Connect a robot's screen head to the beam below it. Datum: the crosswise line where the head's mounting plane meets the beam's top face. That face falls 8 degrees rearward; the mounting plane leans back 15 degrees from plumb.

- Beam: six 5.5 mm holes at x 0 and ±27, 18 and 40 mm behind the line.
- Head: four M4 points at x ±28, 38 and 144 mm up the plane. A 52 x 26 mm cable opening is centred 114 mm up.
- Two M4 spacers point rearward at x ±32, 60 mm up, and take 150 N when the stop button is struck.
- A camera, 30 mm square, sits level, 163 mm above the line and 80 mm behind it, fixed by two M3 screws at diagonal corners of a 22 mm square.

Everything fits inside a cover 86 mm wide. Someone may pull the head's top, 214 mm up, with 100 N. 3,000 a year.

The pull on the head decides the material. It bends the foot with 100 N x 214 mm = 21,400 N mm. At the first row of bolts, 80 mm of 3 mm sheet less three 6.4 mm holes has 91 mm³, so the stress is 235 MPa. S235 would be at its yield point; S355 keeps a margin at the same thickness and fits the same press brake.

One strip folds into three parts: a foot on the beam, a web along the head's plane and a level shelf for the camera. Its 80 mm width fits the cover. Above the head's upper screws it narrows to 38 mm, enough for the camera.

The web has a slot matching the cable opening, and small slots below it for cable ties. Clinched nuts take the beam's screws from below and the two spacers, since neither side can be reached with a spanner later. The shelf is tapped M3. The part is zinc-plated.

CAD program (FreeCAD, mm):

```python
"""Head bracket, drawn where it stands in the robot: the origin is on the floor midway between the drive wheels, y runs rearward and z up.
The brief's datum line lies at y 79.8, z 1119.5. Heights on the head count from its chin, 66.1 below that line along the mounting plane."""

import math
import FreeCAD as App
import Part
from FreeCAD import Vector

SIDES = (1, -1)
CLEAR = {3: 3.4, 4: 4.5, 5: 5.5, 6: 6.6}  # ISO 273 medium
CLINCH = {3: (4.2, 6.3, 1.5), 4: (5.4, 7.9, 2), 5: (6.4, 8.7, 2), 6: (8.7, 11, 4)}  # self-clinching nuts: shank, body, height
LEAN, PORTAL_Y = 8, -45
BRIDGE_W = 1126
BRACKET_BOLTS = [(x, v) for x in (-27, 0, 27) for v in (-14, 8)]
HEAD_TILT, HEAD_Y, HEAD_Z = 15, -2, 1073
HEAD_BOLTS = [(s * 28, h) for s in SIDES for h in (104, 210)]
CABLE_WAY = (52, 26, 180)  # through the head's back: width, height, place
HEAD_SEAT_N = 67
HEAD_BRACKET_T = 3
STOP_UP = 126
NECK_SCREW = (32, STOP_UP)  # their spacers take the blow on the stop button
NECK_TIE = (13, 114)
SKY_EYE_Y, SKY_EYE_Z = 160, 1283
PORTAL = App.Placement(Vector(0, PORTAL_Y, 0), App.Rotation(Vector(1, 0, 0), -LEAN))
HEAD = App.Placement(Vector(0, HEAD_Y, HEAD_Z), App.Rotation(Vector(1, 0, 0), -HEAD_TILT))
UP = Vector(0, 0, 1)
AFT = Vector(0, 1, 0)


def tan(degrees):
    return math.tan(math.radians(degrees))


def facing(point, way):
    """A place whose z looks that way."""
    return App.Placement(Vector(*point), App.Rotation(UP, way))


def spot(frame, *point):
    return tuple(frame.multVec(Vector(*point)))


def shifted(before, corner, after, by):
    """The corner after both its sides have moved to their left."""
    a, b = (Vector(q[0] - p[0], q[1] - p[1], 0).normalize() for p, q in ((before, corner), (corner, after)))
    move = Vector(-a.y - b.y, a.x + b.x, 0) * (by / (1 + a.dot(b)))
    radius = corner[2] - by * math.copysign(1, a.cross(b).z) if corner[2:] else 0
    return corner[0] + move.x, corner[1] + move.y, radius


def folded(line, t, start, end, radius):
    """Sheet of thickness t, bent along the corners (y, z) of its middle line."""
    ends = [tuple(2 * p - q for p, q in zip(a, b)) for a, b in ((line[0], line[1]), (line[-1], line[-2]))]
    path = [ends[0], line[0], *((*p, radius + t / 2) for p in line[1:-1]), line[-1], ends[1]]
    left, right = ([shifted(*path[k:k + 3], s * t / 2) for k in range(len(line))] for s in SIDES)
    corners = left + right[::-1]
    points = [Vector(start, y, z) for y, z, _ in corners]
    sheet = Part.Face(Part.makePolygon(points + points[:1])).extrude(Vector(end - start, 0, 0))
    for y, z, r in corners:
        if r:
            middle = Vector((start + end) / 2, y, z)
            sheet = sheet.makeFillet(r, [e for e in sheet.Edges if (e.CenterOfMass - middle).Length < 0.01])
    return sheet


def pattern(feature, places):
    """Repeats a feature at each place."""
    return [feature.transformed(p.toMatrix()) for p in places]


def drill(places, d, depth, above=1):
    """Through holes along each place's -z."""
    return pattern(Part.makeCylinder(d / 2, above + depth, Vector(0, 0, -depth)), places)


def slot(length, width, start, end):
    """An oblong with round ends, along x."""
    r = width / 2
    x = length / 2 - r
    wire = Part.Wire([
        Part.LineSegment(Vector(-x, -r, start), Vector(x, -r, start)).toShape(),
        Part.Arc(Vector(x, -r, start), Vector(x + r, 0, start), Vector(x, r, start)).toShape(),
        Part.LineSegment(Vector(x, r, start), Vector(-x, r, start)).toShape(),
        Part.Arc(Vector(-x, r, start), Vector(-x - r, 0, start), Vector(-x, -r, start)).toShape(),
    ])
    return Part.Face(wire).extrude(Vector(0, 0, end - start))


def on_head(points, n, way=AFT):
    return [HEAD * facing((x, n, h), way) for x, h in points]


def neck_screws():
    return [(s * NECK_SCREW[0], NECK_SCREW[1]) for s in SIDES]


def on_level(points, z, way=UP):
    return [facing((x, y, z), way) for x, y in points]


def tie_bridges(places):
    """Two slots for a cable tie round a bundle that runs along each place's x."""
    return pattern(slot(10, 4, -3, 3), [place * App.Placement(Vector(0, 5 * s, 0), App.Rotation()) for place in places for s in SIDES])


def sky_camera_screws():
    return [(s * 11, SKY_EYE_Y + s * 11) for s in SIDES]


t, (way_w, way_h, way_up) = HEAD_BRACKET_T, CABLE_WAY
n, foot, shelf = HEAD_SEAT_N + t / 2, BRIDGE_W + t / 2, SKY_EYE_Z - t / 2
low, high = (spot(PORTAL.inverse() * HEAD, 0, n, h)[2] for h in (0, 100))
_, y, z = spot(HEAD, 0, n, 100 * (foot - low) / (high - low))
quarter = App.Placement(Vector(0, 0, 0), App.Rotation(UP, 90))

bracket = folded([spot(PORTAL, 0, 17, foot)[1:], (y, z), (y + (shelf - z) * tan(HEAD_TILT), shelf), (SKY_EYE_Y + 18, shelf)], t, -40, 40, 4)
cuts = [Part.makeBox(31, 200, 180, Vector(x, 0, 220)).transformed(HEAD.toMatrix()) for x in (19, -50)]
cuts += drill([PORTAL * p for p in on_level(BRACKET_BOLTS, foot)], CLINCH[5][0], 2, 2)
cuts += drill(on_head(HEAD_BOLTS, n), CLEAR[4], 2, 2)
cuts += drill(on_head(neck_screws(), n), CLINCH[4][0], 2, 2)
cuts += pattern(slot(way_w, way_h, -2, 2), on_head([(0, way_up)], n))
cuts += tie_bridges([p * quarter for p in on_head([(s * NECK_TIE[0], NECK_TIE[1]) for s in SIDES], n)])
cuts += drill(on_level(sky_camera_screws(), shelf), 3, 2, 2)

result = bracket.cut(cuts).removeSplitter()
Part.show(result)
```
